A model tram's saloon ends in a double wall with sliding doors inside it. This part is the wall's saloon face. Heights are from the floor's top, widths from the centreline.

- Floor: 3 mm thick, with open slots 6.2 mm wide, cut 2.1 mm in from its end and centred 40 mm out.
- Side walls: inner faces 50 mm out above 27 mm height, 2 mm thick. Their mortises are 6.2 mm high and 2.2 mm wide, centred 39 and 69 mm up.
- Lower planking: inner face 46.5 mm out at the floor, 48.3 mm from 12 to 14 mm up, 50 mm at 27 mm.
- The wall ends 85 mm up.
- Two door leaves slide against this part's outer side. They reach from 0 to 77.5 mm up, and it must keep them from falling inwards. The doorway is 33 mm wide.
- Windows: 14 mm wide, centred 34 mm out, from 37 to 74 mm up, slightly arched.
- Load: 30 N from the roof.
- 2,000 a year.

This is a flat wall with openings and accurate joints, so it is one piece of 2 mm plywood, laser-cut.

Two 6 mm tabs enter the floor slots, and the lower edge stands on the floor and sets the height. Two tenons on each side, 6 mm high and 2 mm long, enter the side walls and end flush with their outer faces. They square the saloon without a jig. Below them the outline follows the leaning planks.

The doorway runs from 3 to 71 mm above the floor. That leaves a 3 mm sill in front of the leaves' feet and a deep band across their heads, so they can't fall into the saloon.

Beside each window 10.5 mm of wood remains towards the doorway and 9 mm towards the side. If this skin took the whole 30 N, these four strips would see 30 / (2 × 19.5 × 2) = 0.4 MPa.

The part in FreeCAD (millimetres):

```python
"""Inner skin. Z counts from the ground; the floor's top is at Z = 39."""

import FreeCAD as App
import Part
from FreeCAD import Vector

PLY = 2
THICK = 3
HALF = 52
SILL_HALF = 46.5
WAIST_HALF = 48.3
DECK = 36
RAIL = 51
WAIST = 66
EAVE = 124
INSIDE = HALF - PLY
FLOOR = DECK + THICK
TAB = 6
FOOT_X = 40
TENON_Z = (78, 108)
FLANK = ((SILL_HALF, FLOOR), (WAIST_HALF, RAIL), (WAIST_HALF, RAIL + PLY), (INSIDE, WAIST))  # inner face of the planking
FRAME = 2
ARCH = 1.6
WINDOW_Z = 74
WINDOW_TOP = 115
LIGHT_X = 34
LIGHT_W = 18
DOORWAY = 16.5
DOORWAY_TOP = 110
DOOR_SILL = 42


def mirrored(*half):
    """The corners of a symmetric outline, from those of its right half."""
    return [*half, *[(-x, y) for x, y in reversed(half)]]


def arched(x, w, z0, z1, rise=ARCH):
    """A window's cutter, centred on x, with a segmental head."""
    left = Vector(x - w / 2, -PLY, z1 - rise)
    right = Vector(x + w / 2, -PLY, z1 - rise)
    sides = Part.makePolygon([left, Vector(x - w / 2, -PLY, z0), Vector(x + w / 2, -PLY, z0), right])
    head = Part.Arc(right, Vector(x, -PLY, z1), left).toShape()
    return Part.Face(Part.Wire(sides.Edges + [head])).extrude(Vector(0, 2 * PLY, 0))


def light(x, w):
    """The opening of an arched frame of width w."""
    return arched(x, w - 2 * FRAME, WINDOW_Z + FRAME, WINDOW_TOP - FRAME, 0.8 * ARCH)


corners = [Vector(x, -PLY / 2, z) for x, z in mirrored(*FLANK, (INSIDE, EAVE))]
panel = Part.Face(Part.makePolygon(corners + corners[:1])).extrude(Vector(0, PLY, 0))

doorway = Part.makeBox(2 * DOORWAY, 2 * PLY, DOORWAY_TOP - DOOR_SILL, Vector(-DOORWAY, -PLY, DOOR_SILL))

feet = [
    Part.makeBox(TAB, PLY, 2 * THICK, Vector(x - TAB / 2, -PLY / 2, FLOOR - THICK))
    for x in (-FOOT_X, FOOT_X)
]

tenons = [
    Part.makeBox(2 * PLY, PLY, TAB, Vector(x - PLY, -PLY / 2, z - TAB / 2))
    for x in (-INSIDE, INSIDE)
    for z in TENON_Z
]

result = (
    panel
    .cut(doorway)
    .cut(light(-LIGHT_X, LIGHT_W))
    .cut(light(LIGHT_X, LIGHT_W))
    .multiFuse(feet + tenons)
    .removeSplitter()
)
Part.show(result)
```
